Stage crew need something to grab when a 5.4 kg robot has died. It has to lie flat on the robot's top during a bout and must not hurt hands.

Measured from the axis of its anchor, x forward and y left, in mm:

- The anchor is a spigot 8 across and 1.7 high on an 18 wide post, with a 12 washer on top. The part is nipped there and can turn.
- The top plate is level with the post's top. It starts 18.5 behind the axis and extends to the right.
- A screw head on the plate at x -96.5, y -101 must stay clear.
- Four fingers must go through it.
- It carries a pull of 150 N by hand.

One is made each year.

Rubber belting with fabric plies is soft to hold and lies flat by itself, while the plies carry the pull; plain rubber would stretch too far. A sheet 2 mm thick stands just above the 1.7 mm spigot, so the washer nips it lightly. One piece is cut by laser to its outline.

The eye has an 8.4 mm hole in an 18 mm round end. A neck of the same width runs back onto the plate, narrows to 13 mm between two sharp inside corners and then widens into a loop that reaches 171 mm to the right. Its opening is about 88 mm long and some 20 mm across at its widest, enough for four fingers once the belting flexes.

The two sides are at least 10 mm wide, so 150 N makes under 4 MPa there. The eye is the weak section: two strips of 4.8 x 2 mm give 150 / 19.2 = 7.8 MPa. A pull test should confirm it. The 13 mm root of the loop sees less, 150 / 26 = 5.8 MPa, but a tear could start at its sharp corners: round both to about 5 mm before the belting is cut.

The part in CadQuery (millimetres):

```python
"""Tow loop."""

import math

import cadquery as cq

POST_D = 18
POST_SPIGOT_D = 8
EYE_PLAY = 0.4
LOOP_T, LOOP_EYE_R, LOOP_NECK = 2, POST_D / 2, (-25, -34)
LOOP_OUTER = ((-26, -26, 0), (-63, -110, 60), (-64, -171, 20), (-28, -171, 16), (-16, -112, 60), (-19, -38, 0))  # x, y from the eye, corner radius
LOOP_INNER = ((-29, -58, 2), (-50, -112, 40), (-51, -154, 6), (-37, -154, 6), (-28, -112, 40))


def rounded_outline(corners):
    """A plate through corners (x, y, radius); radius 0 leaves the corner sharp."""
    outline = cq.Workplane("XY").polyline([corner[:2] for corner in corners]).close().extrude(LOOP_T)
    for x, y, radius in corners:
        if radius:
            outline = outline.edges(cq.selectors.NearestToPointSelector((x, y, LOOP_T / 2))).fillet(radius)
    return outline


neck = (
    cq.Workplane("XY")
    .center(LOOP_NECK[0] / 2, LOOP_NECK[1] / 2)
    .slot2D(
        math.hypot(*LOOP_NECK) + 2 * LOOP_EYE_R,
        2 * LOOP_EYE_R,
        math.degrees(math.atan2(-LOOP_NECK[1], -LOOP_NECK[0])),
    )
    .extrude(LOOP_T)
)
eye = cq.Workplane("XY").circle((POST_SPIGOT_D + EYE_PLAY) / 2).extrude(LOOP_T)

result = rounded_outline(LOOP_OUTER).union(neck).cut(rounded_outline(LOOP_INNER)).cut(eye)
```
